- Keeps coolant mist and dust out between a robot joint's housing and its cover (IP54).
- Datum: centre of the housing's flat, lens-shaped seat, x along its length.
- Seat: 110.3 x 83.8 mm outside. Its rim is about 6.4 mm wide at the ends and 4.5 mm at the sides.
- Three cover screws at (-44, 0), (17, 32.5) and (17, -32.5), each in an 11 mm wide lug that joins the rim.
- The cover's edge is about 3.5 mm wide at the ends and 2.6 mm at the sides. At each screw it has a Ø5.4 foot that stops on the seat and leaves a 1 mm gap.
- The cover comes off for service, and its three screws are small.
- Needed: 1,200 a year.

Three small screws must close a long joint, so the seal has to be soft. I choose closed-cell foam, which mist cannot soak through, 1.5 mm thick. The cover's feet stop it at 1 mm, a squeeze of one third.

It is die-cut from flat sheet in one piece, so it needs an even thickness and no steps. The outline is 108.1 x 83.3 mm, just inside the seat's edge, so no foam shows. The ring is 6.4 mm wide at the ends and 4.3 mm at the sides, wider than the cover's edge, which leaves room for a gasket laid slightly off.

At each screw a 12 mm wide tab covers the lug. Its Ø5.5 hole clears the foot by 0.05 mm all round, so the three feet also hold the gasket in place while the cover goes on. At least 3.2 mm of foam surrounds each hole.

The part in FreeCAD (millimetres):

```python
"""Small gasket."""

import math
import FreeCAD as App
import Part
from FreeCAD import Vector

FOAM_T, GASKET, FOOT_R = 1.5, 1, 2.7  # the gasket free and squeezed, and the cap's feet that limit the squeeze
R = 42  # outside radius of the housing's two round barrels, which meet at a right angle
SLANT = 6  # from the crossing of the barrels' axes to the slanted face, the cover's seat, along either axis


def lens_size(lift=0):
    """Half length, half width and waist of the slanted face."""
    waist = (SLANT + lift * math.sqrt(2)) / 2
    return (R - waist) * math.sqrt(2), math.sqrt(R ** 2 - waist ** 2), waist / R


def lens(half_length, half_width, waist):
    """Two elliptic arcs with their corners smoothed; with no waist, an ellipse."""
    start = math.asin(waist)
    turns = [math.pi / 2 - (math.pi / 2 - start) * k / 4.5 for k in range(5)]
    quarter = [(half_length * (math.sin(t) - waist) / (1 - waist), half_width * math.cos(t) / math.cos(start)) for t in turns]
    half = quarter + [(-u, v) for u, v in quarter[::-1]]
    points = half + [(u, -v) for u, v in half[-2:0:-1]]
    curve = Part.BSplineCurve()
    curve.interpolate(
        Points=[Vector(u, v, 0) for u, v in points],
        PeriodicFlag=True,
        Parameters=[float(k) for k in range(19)],
    )
    curve.setOrigin(10)  # seam at the left tip, where a screw's slot clears it from the opening
    return Part.Face(Part.Wire([curve.toShape()]))


def cap_screws():
    """On the slanted face, each as x, y and the angle toward the nearest wall."""
    length = lens_size()[0]
    u = round(0.3 * length)
    v = round(math.sqrt(R ** 2 - (SLANT / 2 + u / math.sqrt(2)) ** 2)) - 6.5
    return [(11 - round(length), 0, 180), (u, v, 70), (u, -v, -70)]


length, width, waist = lens_size(GASKET / 2)
up = Vector(0, 0, FOAM_T)

# round around the screw, open past the wall
slot_end = Part.Arc(Vector(0, 6, 0), Vector(-6, 0, 0), Vector(0, -6, 0)).toShape()
slot_sides = Part.makePolygon([Vector(0, -6, 0), Vector(20, -6, 0), Vector(20, 6, 0), Vector(0, 6, 0)])
slot = Part.Face(Part.Wire([slot_end] + slot_sides.Edges)).extrude(up)

opening = lens(length - 7, width - 4.5, waist).extrude(up)
for x, y, angle in cap_screws():
    opening = opening.cut(slot.rotated(Vector(0, 0, 0), Vector(0, 0, 1), angle).translated(Vector(x, y, 0)))

seal = lens(length - 0.6, width - 0.2, waist).extrude(up).cut(opening)
for x, y, angle in cap_screws():
    seal = seal.cut(Part.makeCylinder(FOOT_R + 0.05, FOAM_T, Vector(x, y, 0)))

result = seal
Part.show(result)
```
